Five boards of a cave rover must stand clear of a floor that may get wet: a computer 85 x 56 mm (holes 58 x 49), a drive board 110 x 80 (102 x 72), a servo board 90 x 60 (82 x 52) and two converters 34 x 60 (27 x 53). From the floor's top at the body's middle, with y to the rear, six 12 mm M3 standoffs stand at x ±80, y −60 and 23, and at x ±64, y −124; the room is 220 mm wide, from y −141 to 40, and two motor leads have to come up from below near x ±32, y −65. The arm's leads arrive at the front and are clamped 52.5 mm above the floor by two bars, at x −68 and −38, y −137.3, each with 2 mm screws 21 mm apart. One deck a year is enough.

All five boards fit side by side on one level, which keeps their upright sockets open from above. The drive board lies in the middle at the rear with a converter on each side, and the computer and servo board lie in front. That takes a plate of 200 x 170 mm.

I print it flat in PETG, 2.4 mm thick and in coarse layers, since nothing on it is heavy. Bosses of 6 mm rise 6.6 mm above the plate, so soldered pins clear it. Together with the plate they give 9 mm for screws that reach 8.4 mm in.

Windows under the boards leave out plastic that carries nothing, and two 20 mm holes pass the motor leads.

At the front edge a wall 58 mm long, 5.4 mm thick and 40.5 mm high brings the clamps to their height. A tug on the arm's leads then ends there and not at the sockets.

The model, in FreeCAD:

```python
"""Electronics deck. x and y are the brief's; z = 0 is the deck's underside, 12 mm above the floor's top.
FRAME_Z, FLOOR_Z, DECK_Z and ANCHOR_Z are heights above the ground that the rover stands on."""

import FreeCAD as App
import Part
from FreeCAD import Vector

RAIL = 20  # slotted profile 20 x 20, slot 5
SLOT = 5
FRAME_Z = 72  # underside of the rails
PANEL = 3
PANEL_IN = (RAIL - SLOT) / 2 + PANEL  # from the frame's outside to a panel's inner face
FLOOR_Z = FRAME_Z + PANEL_IN
CAMERA_PITCH = (21, 12.5)
CLAMP = (26, 5.5, 2.3)
CLAMP_SEAT = 1.7
COMPUTER, COMPUTER_PITCH, COMPUTER_AT = (85, 56), (58, 49), (44, -108)  # Raspberry Pi 4
DRIVE_PITCH = (102, 72)
DRIVE_AT = (0, -15)
SERVO_PITCH = (82, 52)
SERVO_AT = (-52, -104)
CONVERTER_PITCH = (27, 53)
CONVERTERS_AT = [(-80, -15), (80, -15)]
DECK, DECK_Y, DECK_T, DECK_BOSS, STANDOFF_H = (200, 170), -55, 2.4, 6.6, 12
DECK_Z = FLOOR_Z + STANDOFF_H
ANCHORS_X, ANCHOR_Y, ANCHOR_Z = (-68, -38), -137.3, 135  # the clamps of the arm's leads, on the deck's front edge
DECK_FEET = [(x, y) for x in (-80, 80) for y in (-60, 23)] + [(x, -124) for x in (-64, 64)]
DECK_WAY = (32, -65)


def grid(pitch, centre=(0, 0)):
    return [(centre[0] + i * pitch[0] / 2, centre[1] + j * pitch[1] / 2) for i in (-1, 1) for j in (-1, 1)]


def block(xs, ys, zs):
    return Part.makeBox(*(abs(b - a) for a, b in (xs, ys, zs)), Vector(min(xs), min(ys), min(zs)))


def rounded_plate(size, centre, radius):
    (w, h), (x, y) = size, centre
    plate = block((x - w / 2, x + w / 2), (y - h / 2, y + h / 2), (0, DECK_T))
    return plate.makeFillet(radius, [e for e in plate.Edges if e.BoundBox.ZLength > DECK_T / 2])


def holes(places, d, depth, start=0):
    """Holes along the shanks of the screws at these places, from start to depth under their heads."""
    return [Part.makeCylinder(d / 2, depth - start, place - Vector(0, 0, depth)) for place in places]


COMPUTER_HOLES = grid(COMPUTER_PITCH, (3.5 + (COMPUTER_PITCH[0] - COMPUTER[0]) / 2, 0))
DECK_HOLES = [(COMPUTER_AT[0] + x, COMPUTER_AT[1] + y) for x, y in COMPUTER_HOLES] + grid(DRIVE_PITCH, DRIVE_AT) + grid(SERVO_PITCH, SERVO_AT) + [p for c in CONVERTERS_AT for p in grid(CONVERTER_PITCH, c)]
CLAMP_HOLES = [Vector(k * CAMERA_PITCH[0] / 2, 0, CLAMP_SEAT + CLAMP[2]) for k in (-1, 1)]  # from the face that a clamp presses the cable on
ANCHORS = [Vector(x, ANCHOR_Y, ANCHOR_Z) for x in ANCHORS_X]
ANCHOR_SCREWS = [p + q for p in ANCHORS for q in CLAMP_HOLES]

windows = [((76, 48), DRIVE_AT), ((44, 36), (COMPUTER_AT[0] - 10, COMPUTER_AT[1] + 6)), ((60, 30), (SERVO_AT[0], SERVO_AT[1] + 4))]
deck = rounded_plate(DECK, (0, DECK_Y), 6)
openings = [rounded_plate(size, centre, 4) for size, centre in windows + [((24, 40), c) for c in CONVERTERS_AT]]
openings += [Part.makeCylinder(10, DECK_T, Vector(k * DECK_WAY[0], DECK_WAY[1], 0)) for k in (-1, 1)]
openings += [Part.makeCylinder(1.7, DECK_T, Vector(x, y, 0)) for x, y in DECK_FEET]
deck = deck.cut(openings)

bosses = [Part.makeCylinder(3, DECK_T + DECK_BOSS, Vector(x, y, 0)) for x, y in DECK_HOLES]
pilots = [Part.makeCylinder(1, DECK_T + DECK_BOSS, Vector(x, y, 0)) for x, y in DECK_HOLES]

wall = block((ANCHORS_X[0] - CLAMP[0] / 2 - 1, ANCHORS_X[1] + CLAMP[0] / 2 + 1), (DECK_Y - DECK[1] / 2, 2 * ANCHOR_Y - DECK_Y + DECK[1] / 2), (0, ANCHOR_Z - DECK_Z))  # the arm's leads are clamped on this wall
top_edges = [e for e in wall.Edges if e.BoundBox.XLength > 10 and e.CenterOfMass.z > ANCHOR_Z - DECK_Z - 0.01]
wall = wall.makeFillet(0.5, top_edges)

deck = deck.multiFuse(bosses + [wall]).removeSplitter()
deck = deck.cut(pilots + holes([p - Vector(0, 0, DECK_Z) for p in ANCHOR_SCREWS], 1.6, 11))

result = deck
Part.show(result)
```
